Under each of a drone's six motors a speed controller's board must shed heat into the aluminium mount above it, without electrical contact at up to 52 V. From the motor's axis, on which it is centred, the mount has a flat bed, 45 mm long (x) and 36 mm wide, open along both long sides, which leaves a gap of 0.8 mm over the board. Pins of the supply plug stand up in an opening of 26.5 × 18 mm centred at x = -29.25, and must stay free. The bed is also broken by a 22 mm hole for the shaft's end on the axis, four 8.2 mm holes for the motor's sunk screw heads on a 36 mm circle, and a second opening of 16 × 18 mm centred at x = 24. The board is unscrewed for service, and whatever fills the gap should come away with it. Air reaches 50 °C; 600 a year.

Solder joints and tolerances make the gap uneven, so the filler must be soft. Filled silicone conducts heat, insulates and stays soft over the temperature range.

At 1 mm it is squeezed by 20% in the 0.8 mm gap, which presses it on both faces without bending the board much. The mount's holes leave about 770 of the pad's 1,450 mm² in touch with the aluminium. It is 43 mm long in the 45 mm bed, because squeezed silicone has to go somewhere. The ends take at most 2 × 36 × 0.8 = 58 mm³ of the 770 × 0.2 = 154 mm³ displaced; the rest bulges out at the bed's open sides and into the holes. The plug's opening is cut out of one end with the same outline as in the mount.

The sheet has adhesive on one side only, which goes on the board, so both come off together. It is cut by laser and needs no die.

CAD program (build123d, mm):

```python
"""Thermal pad. It sticks to the speed controller and comes off with it."""

from build123d import *

SLAB_W = 36
PAD_X = 22.5
PAD_T = 1
MOUNT_WINDOWS = [(-29.25, 0, 26.5, 18), (24, 0, 16, 18)]  # x, y, length, width; the first clears the pins of the supply plug

x, y, length, width = MOUNT_WINDOWS[0]
with BuildPart() as soft_pad:
    with BuildSketch():
        RectangleRounded(2 * PAD_X - 2, SLAB_W, 2)
        with Locations((x, y)):
            RectangleRounded(length, width, 4, mode=Mode.SUBTRACT)
    extrude(amount=PAD_T)

result = soft_pad.part
```
